Two of these, joined airtight face to face at their rims, make the pressure capsule of a barometer: 6,000 a year. Outside is the atmosphere, inside 75 hPa for good. At the centre each is joined airtight to a brass stud with a 15 mm pilot, whose 17.5 mm flange lies inside, its face 1.35 mm from the joint plane. A coil spring between the studs carries the 82 N load, and the pair should add about 17 N/mm to it. Each centre moves about 0.12 mm for 80 hPa, in proportion and without creep. There is room to a radius of 26 mm and 2.5 mm either side of the joint plane.

A flat foil stiffens as it bulges, which would crowd the scale at one end. Shallow round waves let it flex in proportion. Phosphor bronze is springy, resists salt air and takes solder, which seals both joints.

The disc is 50 mm across, of 0.15 mm foil. Two troughs, about 0.5 mm deep at a pitch of 5.6 mm, are pressed with 3 mm bends, so the foil isn't creased. The stress is estimated at 250 MPa, about half of yield; stiffness and stress are to be tested on samples.

The centre stays flat to a radius of 9.2 mm, so that the stud's flange, 8.75 mm in radius, lies fully on it. The rim ends in a flat of about 0.8 mm for the solder. The crown is 1.5 mm from the joint plane, which leaves 1 mm to the neighbours.

A laser-cut blank is formed in one stroke, and the 15.15 mm centre hole is pierced afterwards, true to the waves.

The model, in CadQuery:

```python
"""Diaphragm."""

import math
import cadquery as cq

CUT_PLAY = 0.15  # of a laser-cut or punched hole round its tenon
CAPSULE_R, CAPSULE_HALF, FOIL_T = 25, 1.5, 0.15
WAVES, WAVE_R, WAVE_PITCH, WAVE_DEPTH, WAVE_BEND = 2, 9.5, 5.6, 0.6, 3
PILOT_D = 15


def sheet_section(points, radius, thickness):
    """The section of a formed sheet; the metal lies to the right of the line."""
    z = cq.Vector(0, 0, 1)
    pts = [cq.Vector(x, y, 0) for x, y in points]
    top, bottom = [], []  # start, middle and end of each bend
    for before, corner, after in zip(pts, pts[1:], pts[2:]):
        u = (corner - before).normalized()
        v = (after - corner).normalized()
        m = (u + v).normalized()
        turn = math.atan2(u.cross(v).z, u.dot(v))
        setback = radius * math.tan(abs(turn) / 2)
        rise = math.copysign(radius / math.cos(turn / 2) - radius, turn)
        bend = [corner - u * setback, corner - m.cross(z) * rise, corner + v * setback]
        top.append([(p.x, p.y) for p in bend])
        inner = [p + d.cross(z) * thickness for p, d in zip(bend, (u, m, v))]
        bottom.append([(p.x, p.y) for p in inner])

    first = pts[0] + (pts[1] - pts[0]).normalized().cross(z) * thickness
    last = pts[-1] + (pts[-1] - pts[-2]).normalized().cross(z) * thickness

    section = cq.Workplane("XZ").moveTo(*points[0])
    for start, middle, end in top:
        section = section.lineTo(*start).threePointArc(middle, end)
    section = section.lineTo(*points[-1]).lineTo(last.x, last.y)
    for start, middle, end in reversed(bottom):
        section = section.lineTo(*end).threePointArc(middle, start)
    return section.lineTo(first.x, first.y).close()


def diaphragm_section():
    waves = [(WAVE_R + k * WAVE_PITCH / 2, CAPSULE_HALF - WAVE_DEPTH * (k % 2)) for k in range(2 * WAVES + 1)]
    line = [
        ((PILOT_D + CUT_PLAY) / 2, CAPSULE_HALF),
        *waves,
        (waves[-1][0] + WAVE_PITCH / 2, FOIL_T),
        (CAPSULE_R, FOIL_T),
    ]
    return sheet_section(line, WAVE_BEND, FOIL_T)


diaphragm = diaphragm_section().revolve(360, (0, 0, 0), (0, 1, 0))

result = diaphragm
```
